Two identical housings carry the ends of a machine table's tilting cradle, one turned half round. Each must accept a worm drive and an air brake, though only one gets the worm.

Heights are from the spindle's axis, depths from the face toward the cradle, in mm.

- Base: seat 105 × 184, 127 below the axis; four M10 screws at 70 either side, 14 and 88 deep; two 8 mm dowels.
- Bearing: 120 outside, 14 to 30 deep.
- Worm wheel: 132 outside, 40 to 64 deep, in oil.
- Worm: crosswise, 81 below the axis, 52 deep, in 54 and 36 mm sleeves with 1 mm eccentricity.
- Brake: a 148 mm piston presses a 147 mm disc forward with 9.5 kN onto the housing, 74 deep.
- Tilt torque 203 N m; worm thrust 3.2 kN.
- A lifting bolt on top takes half of 193 kg.
- Coolant and chips outside.
- 400 a year.

Bearing, worm and brake must stay in line under load, so one stiff body holds all three. It is sand cast in GJL-300 round a core and stress relieved before machining. As both ends share the shape, one pattern serves all 400 a year; the end without a worm has its bore plugged.

The body measures 102 × 184 × 212 mm. Its spindle bore is stepped from both faces:

- The 120 mm bearing seat ends at a shoulder 4.5 mm wide.
- The 133 mm oil room clears the wheel by 0.5 mm all round.
- The step from 148 to 133 mm, 74 mm deep, is the brake's fixed face. The disc's rim overlaps it by 7 mm.

The worm's bore lies 51 mm deep, 1 mm beside the worm. Turning the eccentric sleeves therefore moves the worm toward the wheel and sets the backlash. Under the bore's 72 mm mouth, 10 mm of iron remains.

Filler and sight glass open into the oil room, and the drain into the worm's bore below it.

CAD program (FreeCAD, mm):

```python
"""Housing.

The origin lies on the spindle's axis, in the face toward the cradle. x points up, y along the worm,
and z out of that face, so depths run toward -z.
"""

import FreeCAD as App
import Part
from FreeCAD import Vector

EDGE = 0.5  # broken edges
LEAD_IN = 1
PIPE_D = 9.728  # G1/8 and R1/8
GROOVE_DEEP = 1.55
OIL_WAY = 8.8
HOUSING_T, HOUSING_W, HOUSING_TOP, HOUSING_FOOT = 102, 184, 85, 127
HOUSING_MID, HOUSING_SIDE = HOUSING_T / 2, HOUSING_W / 2
PLATE_INSET = 6
PLATE_TAP = 11
SIDE_SCREWS = [(h, d) for h in (75, -52, -109) for d in (PLATE_INSET, HOUSING_T - PLATE_INSET)]  # height, depth
TOP_SCREWS = [(y, d) for y in (-77, 77) for d in (PLATE_INSET, HOUSING_T - PLATE_INSET)]
BOX_SCREWS = [(h, d) for h in (60, -25, -112) for d in (15, HOUSING_T - 9)]  # on the pulley side
END_SCREWS = [(60, -72), (-110, -30), (-110, 30), (60, 72)]  # height, y on the brake side
FOOT_SCREWS = [(y, d) for y in (-70, 70) for d in (14, HOUSING_T - 14)]
FOOT_DOWELS = [(-48, 14), (48, HOUSING_T - 14)]
DOWEL_D = 8
DOWEL_OUT = 10
GLASS_H, GLASS_D, GLASS_T, GLASS_VIEW, GLASS_SCREW = 29, 32, 4, 28, 25.5
GLASS_SCREWS = [(GLASS_H + s * GLASS_SCREW, HOUSING_MID) for s in (-1, 1)]
LIFT_Y = 48  # lifting thread, off the middle toward the pulley side
DRAIN_H = 96
HOUSING_EARTH_H = -18  # under the home switch
BEARING_OD = 120
BEARING_B = 16
BEARING_AT = 14
BEARING_END, OUTER_SHOULDER = BEARING_AT + BEARING_B, 111
RETAINER_D = 152
RETAINER_T = 10
RETAINER_PCD = 138
WHEEL_AT = 52
CHAMBER_D = 133
CHAMBER_AT = 36
HOME_AT = 35.5
SWITCH_D = 8
SWITCH_R = 55.5
ANVIL_AT = 74
BRAKE_BORE = 148
COVER_SEAT = 95.5
COVER_D = 165
COVER_PCD = 158
COVER_BORE, COVER_BORE_AT = 150, 88  # seat of the brake cover's spigot and its O-ring
CENTRES = 81
WORM_L = 40
WORM_BORE, THROW = 43, WHEEL_AT - HOUSING_MID  # the eccentrics' throw sets the backlash
INDEX_D, INDEX_DEEP, INDEX_OFF = 2, 0.5, 3  # dimples in the casting, against which the setting marks on the eccentric sleeves are read
THRUST_AT = 41
THRUST_D = 54
THRUST_SEAT = 63
THRUST_FLANGE = 70
THRUST_PCD = 62.5
NEEDLE_D = 36
NEEDLE_FLANGE = 56
NEEDLE_FLANGE_T = 8
NEEDLE_PCD = 46
CAP_D = 72
CAP_IN = 7
FLIP = App.Placement(Vector(), App.Rotation(Vector(1, 0, 0), 180))


def pos(x, y, z=0):
    return App.Placement(Vector(x, y, z), App.Rotation())


def spin(angle):
    return App.Placement(Vector(), App.Rotation(Vector(0, 0, 1), angle))


def facing(at, normal, x_dir):
    """A place whose z points along normal."""
    x, z = Vector(*x_dir), Vector(*normal)
    return App.Placement(Vector(*at), App.Rotation(x, z.cross(x), z, "ZXY"))


def ring_of(pcd, count, z=0, start=0):
    return [spin(start + 360 * k / count) * pos(pcd / 2, 0, z) for k in range(count)]


def flipped(places):
    return [p * FLIP for p in places]


def drill(shape, places, d, depth):
    """Holes that go in against each place's z."""
    hole = Part.makeCylinder(d / 2, depth, Vector(0, 0, -depth))
    return shape.cut([hole.transformed(p.toMatrix()) for p in places])


WORM_AXIS = facing((-CENTRES, 0, -WHEEL_AT), (0, 1, 0), (0, 0, 1))  # z toward the thrust end, y toward the wheel
SLEEVE_AXIS = WORM_AXIS * spin(180) * pos(-THROW, 0)  # x toward the worm
CAP_SIDE = facing((0, HOUSING_SIDE, 0), (0, 1, 0), (1, 0, 0))  # x height, y depth
PULLEY_SIDE = facing((0, -HOUSING_SIDE, 0), (0, -1, 0), (0, 0, -1))  # x depth, y height
TOP_SIDE = facing((HOUSING_TOP, 0, 0), (1, 0, 0), (0, 0, -1))  # x depth, y across
END_SIDE = facing((0, 0, -HOUSING_T), (0, 0, -1), (0, 1, 0))  # x across, y height
FOOT_SIDE = facing((-HOUSING_FOOT, 0, 0), (-1, 0, 0), (0, 1, 0))  # x across, y depth


def on(side, points, z=0):
    return [side * pos(x, y, z) for x, y in points]


def swapped(points):
    return [(b, a) for a, b in points]


def needle_end(seat):
    return SLEEVE_AXIS * pos(0, 0, -seat) * FLIP


def unit_taps(needle_seat):
    """Tapped holes round a spindle unit: (places, diameter, depth)."""
    return [
        (ring_of(RETAINER_PCD, 8, -RETAINER_T, 22.5), 5, 12),
        (flipped(ring_of(COVER_PCD, 12, -COVER_SEAT, 15)), 4, 12),
        ([SLEEVE_AXIS * p for p in ring_of(THRUST_PCD, 4, THRUST_SEAT, 45)], 4, 11),
        ([needle_end(needle_seat) * p for p in ring_of(NEEDLE_PCD, 4, 0, 45)], 4, 12),
    ]


def unit_bores(back, side, needle_seat, sunk):
    """The spindle's bore, and the worm's across it: each mouth with its steps (diameter, depth, lead-in)."""
    from_front = [(RETAINER_D, RETAINER_T, 0), (BEARING_OD, BEARING_END, 0.3), (OUTER_SHOULDER, CHAMBER_AT, 0)]
    from_back = [(COVER_D + 1, back - COVER_SEAT, 0), (COVER_BORE, back - COVER_BORE_AT, LEAD_IN),
                 (BRAKE_BORE, back - ANVIL_AT, LEAD_IN), (CHAMBER_D, back - CHAMBER_AT, 0)]
    from_cap = [(CAP_D, CAP_IN, EDGE), (THRUST_FLANGE + 1, side - THRUST_SEAT, 0),
                (THRUST_D, side - THRUST_AT + 4, EDGE), (WORM_BORE, side + WORM_L / 2 + 10, 0)]
    from_pulley = [(NEEDLE_FLANGE + 1, sunk, 0), (NEEDLE_D, needle_seat + sunk - WORM_L / 2, EDGE)]
    return [(App.Placement(), from_front), (pos(0, 0, -back) * FLIP, from_back),
            (SLEEVE_AXIS * pos(0, 0, side), from_cap), (needle_end(needle_seat + sunk), from_pulley)]


def stepped_bore(mouth, steps):
    section, top = [(0, 0)], 0
    for d, depth, lead_in in steps:
        section += [(d + 2 * lead_in, -top)] + [(d, -top - lead_in)] * bool(lead_in) + [(d, -depth)]
        top = depth
    section = [*dict.fromkeys(section), (0, -top), (0, 0)]
    profile = Part.Face(Part.makePolygon([Vector(d / 2, 0, z) for d, z in section]))
    return profile.revolve(Vector(0, 0, 0), Vector(0, 0, 1), 360).transformed(mouth.toMatrix())


def index_marks(bores):
    """A dimple beside each mouth of the worm's bore."""
    return [mouth * pos(rim / 2 + INDEX_OFF, 0) for (mouth, _), rim in zip(bores[2:], (CAP_D, NEEDLE_FLANGE))], INDEX_D, INDEX_DEEP


FILL_PLUG, DRAIN_PLUG = TOP_SIDE * pos(HOUSING_MID, 0), pos(-DRAIN_H, 0)
HOME_PORT, GLASS_PORT = PULLEY_SIDE * pos(HOME_AT, 0), CAP_SIDE * pos(GLASS_H, HOUSING_MID)
LIFT_HOLE, HOUSING_EARTH = (HOUSING_MID, -LIFT_Y), PULLEY_SIDE * pos(HOME_AT, HOUSING_EARTH_H)
HOUSING_NEEDLE = HOUSING_SIDE - NEEDLE_FLANGE_T  # the eccentric lies flush
HOUSING_TAPS = unit_taps(HOUSING_NEEDLE) + [
    (on(CAP_SIDE, SIDE_SCREWS + GLASS_SCREWS) + on(TOP_SIDE, swapped(TOP_SCREWS)) + on(PULLEY_SIDE, swapped(BOX_SCREWS)) + on(END_SIDE, swapped(END_SCREWS)) + [HOUSING_EARTH], 5, PLATE_TAP),
    (on(FOOT_SIDE, FOOT_SCREWS), 10, 22),
    (on(TOP_SIDE, [LIFT_HOLE]), 12, 26),
]
HOUSING_PORTS = [([FILL_PLUG, DRAIN_PLUG], PIPE_D, 12), ([HOME_PORT], SWITCH_D, HOUSING_SIDE - SWITCH_R + 1)]
HOUSING_BORES = unit_bores(HOUSING_T, HOUSING_SIDE, HOUSING_NEEDLE, NEEDLE_FLANGE_T)
HOUSING_DOWELS = (on(FOOT_SIDE, FOOT_DOWELS), DOWEL_D, DOWEL_OUT + 3)
HOUSING_OIL_WAYS = ([FILL_PLUG, DRAIN_PLUG], OIL_WAY, 45)
GLASS_SEAT, GLASS_WELL = ([GLASS_PORT], GLASS_D + 0.1, GLASS_T + GROOVE_DEEP), ([GLASS_PORT], GLASS_VIEW - 3, 42)  # the well is open to the oil room over its whole height

housing = Part.makeBox(HOUSING_TOP + HOUSING_FOOT, HOUSING_W, HOUSING_T, Vector(-HOUSING_FOOT, -HOUSING_SIDE, -HOUSING_T))
for bore in HOUSING_BORES:
    housing = housing.cut(stepped_bore(*bore))
for tap in HOUSING_TAPS + HOUSING_PORTS:
    housing = drill(housing, *tap)
for holes in (HOUSING_DOWELS, HOUSING_OIL_WAYS, GLASS_SEAT, GLASS_WELL, index_marks(HOUSING_BORES)):
    housing = drill(housing, *holes)

result = housing.removeSplitter()
Part.show(result)
```
